Compressed air for a chip press is shared out here. One pump hose comes in and two hoses go out to the platens, all 4 mm hose on M5 fittings 9 mm across flats. A pressure sensor, 13 mm wide, and a vent valve, 18 mm wide and 34 mm long, also screw in with M5 threads 4 mm long. All five must share one air space at up to 1.2 bar. The part stands on a flat bridge with two M3 threads 20 mm apart, parallel to the bridge's rear edge and 7 mm in front of it. A motor's face lies 34 mm in front of those threads. The outgoing hoses leave upwards, and the valve lies along the bridge. One per instrument, 100 a year.

Five fittings on one air space are simplest as a drilled block. It is 64 x 26 x 20 mm, milled from 6061-T6 and anodised, and fits the strip between motor and bridge edge.

A 4.2 mm gallery runs the whole length. That is also the tapping size for M5, so both ends are simply threaded: one for the pump hose, one for the valve. No plugs are needed. The gallery lies 10 mm above the bridge, which leaves 1 mm under the 18 mm valve.

Three M5 ports on top, 20 mm apart, drop into the gallery. The sensor takes the middle one and the platen hoses the outer two, with room for a spanner. The two 3.4 mm screw holes stand 11 mm to the rear of the gallery's line, so they pass it with 7 mm of metal between.

CAD program (OpenSCAD, mm):

```openscad
// Manifold.

$fn = 96;

SIDES = [-1, 1];
MANIFOLD = [64, 26, 20];
MANIFOLD_PORTS = [-20, 0, 20];
MANIFOLD_SCREWS = [[-10, 11], [10, 11]];
PITCH = 0.8;  // M5
eps = 0.01;

length = MANIFOLD[0];
width = MANIFOLD[1];
height = MANIFOLD[2];

// Cutter that goes down from the origin and stands proud of the face by eps.
module hole(d, depth) {
    translate([0, 0, -depth])
        cylinder(d = d, h = depth + eps);
}

// Blind thread, drilled three pitches deeper.
module tapped(d, depth) {
    hole(d, depth);
    hole(d - PITCH, depth + 3 * PITCH);
}

difference() {
    translate([-length / 2, -10, 0])
        cube(MANIFOLD);

    translate([length / 2, 0, height / 2])
        rotate([0, 90, 0])
            hole(4.2, length + eps);

    for (s = SIDES)
        translate([s * length / 2, 0, height / 2])
            rotate([0, s * 90, 0])
                hole(5, 6);

    for (x = MANIFOLD_PORTS)
        translate([x, 0, height])
            tapped(5, 6.5);

    for (p = MANIFOLD_SCREWS)
        translate([p[0], p[1], height])
            hole(3.4, height + eps);
}
```
